Keep dust and splashes (IP54) out of a robot joint where its plastic cap meets the aluminium housing. Technicians take the cap off for repairs and put it back with the same seal.

- Housing rim: flat, 117 mm outside, with its flat face starting at 113.6 mm diameter.
- Cap: 117 mm outside. A lip inside the rim, 112.8 mm across at its root, centres it.
- The cap comes to rest on its own screw bosses, which leaves 3.5 mm between its shoulder and the rim.
- Four M3 screws inside the lip close it. The plastic allows them only 0.2 N m each.
- The joint is visible, and its edge should stand out as a coloured ring.
- Indoor use; 9,000 a year.

The bosses fix the gap at 3.5 mm, so the seal's squeeze depends only on its free height. I make that 4.3 mm: 0.8 mm of squeeze, or 19%, enough to follow the rim and cap without a hard pull. At 0.2 N m the four screws give about 4 × 0.2 / (0.2 × 0.003) = 1.3 kN to close it.

Silicone recovers well after long compression, so the ring can go back after a repair, and it takes a bright orange. It is moulded as one closed ring with no joint to leak.

The bore is 112.8 mm, so the cap's lip holds the ring in place while the cap is fitted. The outside is 117.4 mm as moulded, 0.2 mm proud of the housing all round, with both outer corners rounded to 0.6 mm. Silicone keeps its volume and the lip backs it on the inside, so at 3.5 mm high the strip is about 2.3 × 4.3 / 3.5 = 2.8 mm wide and stands some 0.7 mm proud. The section is a plain 2.3 mm wide strip that covers the whole rim.

The part in OpenSCAD (millimetres):

```openscad
// Large cap gasket. Orange ring between housing and cap, at its free height; the cap lands on its bosses and squeezes it.

$fn = 96;

lip_step = 2;
squeeze = 0.8;  // of the cap gasket, a fifth of its free height

d = 117;  // barrel
port_z = 69;  // side port: axis from the front
rim_over = 61;  // rim above the port's axis
gasket_h = 3.5;
rim = port_z + rim_over;  // rear face of the housing

inner = d / 2 - lip_step - 0.1;
outer = d / 2 + 0.2;
low = rim - squeeze / 2;
high = rim + gasket_h + squeeze / 2;
edge_r = 0.6;

// Half a section for revolving about z, its outer corners rounded.
module section() {
    hull() {
        translate([inner, low]) square([outer - inner - edge_r, high - low]);
        for (z = [low + edge_r, high - edge_r])
            translate([outer - edge_r, z]) circle(edge_r);
    }
}

rotate_extrude($fn = 360) section();
```
